A plastic drive wheel on a garden robot can't take its torque straight from a slim steel axle. This part sits between them. Distances run outwards from the axle's shoulder.

- Axle: 12 mm with two flats 9 mm apart, which end at 16.2 mm; then an M8 thread with nut and a 24 mm washer.
- Wheel: filled polypropylene, its centre lying from 2.5 to 16.5 mm. It has a hexagonal socket, 19.04 mm across flats, that fits closely only over its outer 6 mm.
- A fixed housing ends 1.5 mm inboard of the shoulder.
- Torque: 4.5 N m peak, both ways.
- Side force: 20 N at the tread, 105 mm from the axis. The wheel must stay square.
- Wet grass and fertiliser.
- 200,000 a year.

The hexagon spreads the torque into the plastic. With its 1 mm corner radii each half flat is 4.9 mm long. 4.5 N m over six flats and 6 mm of close fit gives a peak near 16 MPa, which filled polypropylene bears.

A 32 mm flange, 2.5 mm thick, backs the wheel and keeps it square. The side force tips wheel and hub with 20 x 105 = 2,100 N mm. Nothing backs the flange's edge: the hub rests on what the flats leave of the shoulder, two segments that end √(6² - 4.5²) = 3.97 mm to either side of the axis, and tips most easily over their ends. So the nut must clamp with at least 2,100 / 3.97 = 529 N, which an M8 nut gives easily.

The hub is 16.5 mm long, 0.3 mm more than the flats reach, so the nut clamps it against the shoulder. The bore follows the axle with 0.04 mm of play, and the thinnest wall is about 3.5 mm.

Hexagon, flange and flatted bore all run along one axis, so a press can form them from stainless powder with almost no waste. At 200,000 a year that beats milling and broaching.

The part in FreeCAD (millimetres):

```python
"""Drive hub. The nut clamps it on the axle's shoulder; its hexagon drives the wheel, and its flange holds the wheel square.

z points outwards from the flange's outer face, so the axle's shoulder lies at z = -2.5.
"""

import math
import FreeCAD as App
import Part
from FreeCAD import Vector

AXLE_D = 12
AXLE_FLATS = 9
HUB_LENGTH = 14
HUB_HEXAGON = 19
HUB_FLANGE = (32, 2.5)


def keyed(d, across, z0, z1):
    """A shaft or socket with two flats, from z0 to z1."""
    shaft = Part.makeCylinder(d / 2, z1 - z0, Vector(0, 0, z0))
    return shaft.common(Part.makeBox(across, 2 * d, z1 - z0, Vector(-across / 2, -d, z0)))


flange = Part.makeCylinder(HUB_FLANGE[0] / 2, HUB_FLANGE[1], Vector(0, 0, -HUB_FLANGE[1]))

r = HUB_HEXAGON / 2 / math.cos(math.radians(30))
corners = [Vector(r * math.cos(math.radians(a)), r * math.sin(math.radians(a)), 0) for a in range(0, 360, 60)]
hexagon = Part.Face(Part.makePolygon(corners + corners[:1])).extrude(Vector(0, 0, HUB_LENGTH))
hexagon = hexagon.makeFillet(1, [e for e in hexagon.Edges if e.BoundBox.ZLength > HUB_LENGTH / 2])

hub = flange.fuse(hexagon).removeSplitter()
hub = hub.cut(keyed(AXLE_D + 0.04, AXLE_FLATS + 0.04, -HUB_FLANGE[1], HUB_LENGTH))

result = hub
Part.show(result)
```
